Background: one steel tube runs across a robot's chest and carries both arms. This block holds it on top of the mast. Datum: the tube's axis, at mid-length.

Requirements:
- Tube: 32 mm outside, 3 mm wall. It slides in sideways after the body shell is on, and must then sit without play. It has two upright 8.2 mm holes, 14 mm to each side of the datum.
- Mast's top plate: 32 mm below the datum, with M6 threads on 76 mm across by 48 mm fore and aft.
- Load: the arms turn the tube forwards with 70 N m in all, and each presses down with 100 N, 278 mm out.
- Once the shell is on, tools reach the block only from above, through a round opening of 90 mm centred 34 mm behind the datum.
- Indoors, dry; 300 a year.

The tube has to slide in freely and then be gripped, so I mill a split clamp from 6061-T6. The bore is 32.2 mm. A 2 mm slit runs from it to the back face only, leaving the front as the hinge.

The slit faces backwards because of the access. The rear mast bolts, 38 mm out and 24 mm behind the tube, lie inside the 90 mm opening; the front pair doesn't. So the rear bolts can draw the block shut with the shell on.

Friction alone shouldn't hold 70 N m. Two M8 bolts pass down through the tube's holes into threads below the bore, where there are nearly 16 mm of metal. At the tube's 32 mm diameter the torque is 2.2 kN, or 1.1 kN a bolt.

The block is 100 mm long, 64 deep and 56 high. That leaves 4.6 mm between the mast bolts' holes and the bore.

The part in CadQuery (millimetres):

```python
"""Shoulder block."""

import cadquery as cq

SIDES = (1, -1)  # left, right
CLEAR = {3: 3.4, 4: 4.5, 5: 5.5, 6: 6.6, 8: 9}  # clearance holes, ISO 273
SOCKET_D = 32.2
BLOCK, BLOCK_BELOW, BLOCK_SCREWS, BEAM_BOLT_X, BEAM_BOLT_HOLE = (100, 64, 56), 32, (76, 48), 14, 8.2
BLOCK_SLIT = 2  # the rear bolts and the beam's own draw the block tight on the beam


def corners(w, h, x=0, y=0):
    return [(x + i * w / 2, y + j * h / 2) for j in (-1, 1) for i in (-1, 1)]


top = BLOCK[2] - BLOCK_BELOW
beam_bolts = [(s * BEAM_BOLT_X, 0) for s in SIDES]

socket = cq.Workplane("YZ").circle(SOCKET_D / 2).extrude(BLOCK[0] / 2, both=True)
slit = cq.Workplane("XY").box(BLOCK[0], BLOCK[1], BLOCK_SLIT, centered=(True, False, True))

block = (
    cq.Workplane("XY", origin=(0, 0, -BLOCK_BELOW))
    .box(*BLOCK, centered=(True, True, False))
    .cut(socket)
    .edges("%CIRCLE")
    .chamfer(0.5)
    .faces(">Z")
    .workplane(origin=(0, 0, top))
    .pushPoints(corners(*BLOCK_SCREWS))
    .hole(CLEAR[6])
    .pushPoints(beam_bolts)
    .hole(BEAM_BOLT_HOLE, top)
    .pushPoints(beam_bolts)
    .hole(8)  # M8 under the beam
    .cut(slit)
)

result = block
```
